- Design the nut that turns a draw-out breaker's racking shaft. It runs on a steel M20 x 2.5 screw and swings two slotted cranks.
- Datum: the screw's axis, which lies fore and aft. The racking shaft crosses 37 mm below it.
- The cranks stand on both sides, their inner faces 28 mm from the axis. They are 6 mm thick, with slots 14.2 mm wide, and must not spread off the nut.
- On the left, 19 to 24 mm out, a fixed plate has a slot only 22 mm high.
- Two stops on the screw's line are 100 mm apart. The nut must travel 52 mm between them.
- Load: 80 N m on the shaft, so 80 / 0.037 = 2.2 kN along the screw, shared by the cranks. Against a stop the screw may get 20 N m, about 10 kN at a friction of 0.15.
- Greased, indoors, seldom moved. 1,000 a year.

A steel screw under load wants a nut that won't gall, so this is phosphor bronze, sawn from flat bar. Its trunnions are turned in one piece with it, and it is tapped M20.

- **Length:** 100 - 52 = 48 mm, so the nut's own end faces meet the stops. That gives 19 turns of thread with about 78 mm² each. They carry 2,200 / 1,480 = 1.5 MPa when racking, and under 7 MPa against a stop.
- **Body:** 26 mm square, which leaves 3 mm above and below the thread.
- **Necks:** 20 mm thick, to pass the 22 mm slot with 1 mm on each side. Each crank's 1.1 kN acts 18 mm from the body: 1,100 x 18 / 785 = 25 MPa.
- **Journals:** 14 mm, with 0.2 mm of play in the cranks' slots. The step up to 20 mm keeps each crank off the body.
- **Grooves:** just outside the cranks, 12 mm at the floor, for clips that hold them on.

The part in CadQuery (millimetres):

```python
"""Racking nut."""

import cadquery as cq

PLAY = 0.2
RACK_CRANK_X = 28
RACK_CRANK_T = 6
TRUNNION_D = 14
NUT_LONG = 48

CLIPS = {3.2: (7, 0.6), 5: (11, 0.7), 6: (12, 0.7), 8: (16, 1), 10: (20, 1.2), 12: (23, 1.3)}


def groove_width(groove):
    return CLIPS[groove][1] + 0.05


TRUNNION_CLIP = RACK_CRANK_X + RACK_CRANK_T + PLAY

shoulder = RACK_CRANK_X - PLAY
trunnions = (
    cq.Workplane("YZ")
    .circle(20 / 2)
    .extrude(shoulder)
    .faces(">X")
    .workplane()
    .circle(TRUNNION_D / 2)
    .extrude(TRUNNION_CLIP - shoulder)
    .faces(">X")
    .workplane()
    .circle((TRUNNION_D - 2) / 2)
    .extrude(groove_width(TRUNNION_D - 2))
    .faces(">X")
    .workplane()
    .circle(TRUNNION_D / 2)
    .extrude(2)
    .faces(">X")
    .edges()
    .chamfer(0.4)
    .mirror("YZ", union=True)
)

result = (
    cq.Workplane("XY")
    .box(26, NUT_LONG, 26)
    .union(trunnions)
    .cut(cq.Workplane("XZ").circle(20 / 2).extrude(NUT_LONG / 2, both=True))
)
```
